Job: hold the right edge of a cabinet's removable front cover, and line the left side of the drawer opening next to it.

All positions are from the cabinet's left face (x), front (y) and underside (z), in mm.
- The cover is 312 wide and 1.5 thick, with its face at y = 0. M4 screws hold this edge at x = 294, z = 15 and 735.
- Two horizontal frame rails have their front faces at y = 51.5. They span z 8–38 and 718.5–748.5.
- Drawer fronts start at x = 314 and slide past, so nothing may stand beyond x = 312.
- The cabinet's top sheet starts at z = 748.5.

The piece sees only the cover's screws and the odd knock from a drawer. It is visible when a drawer is open. Indoor workshop use; make 60 a year.

The cover's edge stands 50 mm in front of the frame, so the piece must bridge that gap and offer a face to screw into. An angle bent from 1.5 mm DC01 does it with one bend.

One leg, 50 mm deep, runs back from y = 1.5 to the rails at 51.5, where it is welded. Its outer face is at x = 312 and forms the clean side of the drawer opening, 2 mm from the drawer fronts. The other leg is 32 mm wide and lies behind the cover. It has two 5.4 mm holes for M4 clinch nuts, 14 mm from its free edge.

The bend runs the full 748.5 mm height, so it stiffens the post between its two welds. The inside radius equals the sheet's thickness. After welding it is powder coated with the cabinet.

The part in build123d (millimetres):

```python
"""Column post."""

from build123d import *

BEVEL_Y = 50
CAB_H = 750
COLUMN_W = 312
T = 1.5
FRAME_Y = BEVEL_Y + T
CAB_SCREWS = [(x, z) for x in (18, COLUMN_W - 18) for z in (15, CAB_H - 15)]
CAB_FLANGE = 32
CLINCH_HOLE = {3: 4.2, 4: 5.4, 5: 6.4}
X, Y, Z = Vector(1, 0, 0), Vector(0, 1, 0), Vector(0, 0, 1)
AXES = {"x": X, "y": Y, "z": Z}
CUT = Mode.SUBTRACT


def raise_sketch(axis, sketch, span, mode=Mode.ADD):
    """Extrudes a sketch along an axis, between two levels."""
    plane = {"x": Plane.YZ.offset(min(span)), "y": Plane.XZ.offset(-min(span)), "z": Plane.XY.offset(min(span))}[axis]
    extrude(plane.location * sketch, amount=max(span) - min(span), dir=AXES[axis], mode=mode)


def rod(axis, d, places, span, mode=Mode.ADD):
    with BuildSketch(mode=Mode.PRIVATE) as outline:
        with Locations(*places):
            Circle(d / 2)
    raise_sketch(axis, outline.sketch, span, mode)


def drill(axis, d, places, span):
    rod(axis, d, places, span, CUT)


def fold(axis, corners, span, t=T, r=None):
    """Bent sheet. The corners run along one face, with the metal on their left; r is the inside radius, t if left out."""
    r = r or t
    near = [Vector(c) for c in corners]
    lefts = [Z.cross(b - a).normalized() for a, b in zip(near, near[1:])]
    mitres = [(a + b) / (1 + a.dot(b)) for a, b in zip(lefts, lefts[1:])]
    far = [p + way * t for p, way in zip(near, [lefts[0], *mitres, lefts[-1]])]
    with BuildSketch(mode=Mode.PRIVATE) as section:
        Polygon(*((p.X, p.Y) for p in near + far[::-1]), align=None)
        for p, q, a, b in zip(near[1:], far[1:], lefts, lefts[1:]):
            outer, inner = (p, q) if a.cross(b).Z > 0 else (q, p)
            fillet(section.vertices().sort_by_distance(inner)[0], r)
            fillet(section.vertices().sort_by_distance(outer)[0], r + t)
    raise_sketch(axis, section.sketch, span)


with BuildPart() as post:
    fold("z", [(COLUMN_W - CAB_FLANGE, T), (COLUMN_W, T), (COLUMN_W, FRAME_Y)], (0, CAB_H - T))
    drill("y", CLINCH_HOLE[4], CAB_SCREWS[2:], (T, 2 * T))

result = post.part
```
